The carriages of our foam cutter slide on 14 mm ground stainless rods. Please design the bearing, four to a carriage and 960 a year.

It sits in an 18 H7 hole in a steel wall 2 mm thick, or up to 2.3 mm with its powder coat, and goes in from the outside of the carriage. Each one carries up to about 100 N across the rod at 10 mm/s. At the far end of travel two of them are also the first thing to meet the end wall, where a stalled drive presses with 400 N between the two. The rod passes that wall through a 14.05 mm hole.

Foam crumbs lie about and nobody oils the slides. The bearing must not work its way out of the wall, and a club should be able to replace it with pliers.

Dry running at low speed suits a plain plastic bearing. I turn it from black acetal; 960 a year is too few for a mould.

A 2 mm wall alone gives poor support, so the bush is 10 mm long: a 2 mm flange outside and an 8 mm body that passes through the wall. At 100 N the bore sees about 100 / (14 × 9) = 0.8 MPa.

The body is 18.09 mm for a press fit. Pressing closes the bore, so it is turned to 14.15 mm and ends up at about 14 E10. A press fit in thin sheet can creep loose, so a groove 17 mm across takes a standard DIN 471 circlip. It starts 2.3 mm from the flange, which leaves room for the thickest coated wall.

The flange is 22 mm across and doubles as the end stop: 200 N on each gives roughly 1 MPa. Chamfers of 0.5 mm help bush and rod to enter.

CAD program (CadQuery, mm):

```python
"""Guide bush."""

import cadquery as cq

SHEET = 2
ROD_D = 14
BUSH_SEAT = 18
BUSH_PRESS = 0.09
GUIDE_BUSH = dict(bore=ROD_D + 0.15, body=BUSH_SEAT + BUSH_PRESS, flange=22, groove=17, groove_width=1.3)  # pressed in, the bore closes to 14 E10
BUSH_FLANGE = 2
BUSH_LENGTH = 8
BUSH_GRIP = SHEET + 0.3  # room for the thickest sheet with its powder
CHAMFER = 0.5


def flanged_bush(bore, body, flange, groove, groove_width):
    """The flange bears on the sheet at z = 0; the body passes it toward +z and takes a circlip."""
    bush = (
        cq.Workplane("XY")
        .circle(flange / 2)
        .extrude(-BUSH_FLANGE)
        .faces(">Z")
        .workplane()
        .circle(body / 2)
        .extrude(BUSH_LENGTH)
        .faces(">Z")
        .workplane()
        .hole(bore)
    )
    bush = bush.faces(">Z").edges().chamfer(CHAMFER)
    bush = bush.faces("<Z").edges(cq.selectors.RadiusNthSelector(0)).chamfer(CHAMFER)
    ring = (
        cq.Workplane("XY")
        .workplane(offset=BUSH_GRIP)
        .circle(flange / 2)
        .circle(groove / 2)
        .extrude(groove_width)
    )
    return bush.cut(ring)


result = flanged_bush(**GUIDE_BUSH)
```
